Job: seal a connector plate to the back of a robot's cast base, against dust and splashes (IP54).

Heights count from the base's sole, widths from its centre line. The casting's back face is left as cast, so it is uneven. It is 260 mm wide and reaches up to 325 mm. Its upright edges are rounded by 8 mm, so it is flat only to ±122 mm. Its opening spans ±98 mm, from 27 to 296 mm high, with 12 mm corners. The plate is 6 mm steel, spans ±128 mm from 12 to 321 mm high, and has 8 mm corners.

The plate doesn't touch the cast face. It rests on six round pads, 14 mm across and 3 mm proud, at ±112 mm and heights of 40, 170 and 300 mm. An M6 screw goes into each pad. The plate comes off for service and must seal again. Quantity: 400 a year.

An as-cast face rules out thin hard sheet, which would bridge the hollows. The pads fix the gap at 3 mm however hard the screws are pulled, so the seal can be soft. I use closed-cell foam 4.5 mm thick. It is squeezed by a third, follows the casting and takes up no water.

The outside is 252 x 305 mm, 2 mm inside the plate's edge all round, so that the foam stays covered. The inside matches the opening, 196 x 269 mm. This leaves 28 mm of foam at the sides, 23 at the top and 13 at the bottom.

The six holes are 15 mm, to pass round the 14 mm pads. Foam caught on a pad would hold the plate off. Beside each pad 6.5 mm of foam remains toward the edge, and beside the four lower ones as much toward the opening, the narrowest parts of the seal. Past ±122 mm the casting rounds away: at the foam's edge the gap is 4.1 mm and the squeeze only a tenth, so toward the edge just 2.5 mm beside each pad keep the full third. The foam toward the opening lies wholly on the flat, and it is this that keeps the water out beside the pads.

The frame is laser-cut from sheet, without a die.

CAD program (OpenSCAD, mm):

```openscad
// Plate gasket, drawn lying flat: x is the width from the centre line, y the height above the base's sole.

$fn = 96;

FOAM = 4.5;
BASE_FLOOR = 26;
BOX_HALF = 130;
BOX_TOP = 325;
PLATE_PAD = [14, 3];
PLATE_SCREWS = [for (j = [1, -1], z = [40, 170, 300]) [j * 112, z]];

eps = 0.01;

// A rectangle from (a0, b0) to (a1, b1) with corners of radius r.
module oblong(a0, a1, b0, b1, r) {
    translate([a0 + r, b0 + r])
        offset(r = r)
            square([a1 - a0 - 2 * r, b1 - b0 - 2 * r]);
}

module outside() {
    oblong(4 - BOX_HALF, BOX_HALF - 4, 14, BOX_TOP - 6, 8);
}

module inside() {
    oblong(-98, 98, BASE_FLOOR + 1, 296, 12);
}

spots = PLATE_SCREWS;
hole = PLATE_PAD[0] + 1;
thick = FOAM;

module frame() {
    difference() {
        linear_extrude(height = thick)
            outside();
        translate([0, 0, -eps])
            linear_extrude(height = thick + 2 * eps)
                inside();
        for (p = spots)
            translate([p[0], p[1], -eps])
                cylinder(h = thick + 2 * eps, d = hole);
    }
}

frame();
```
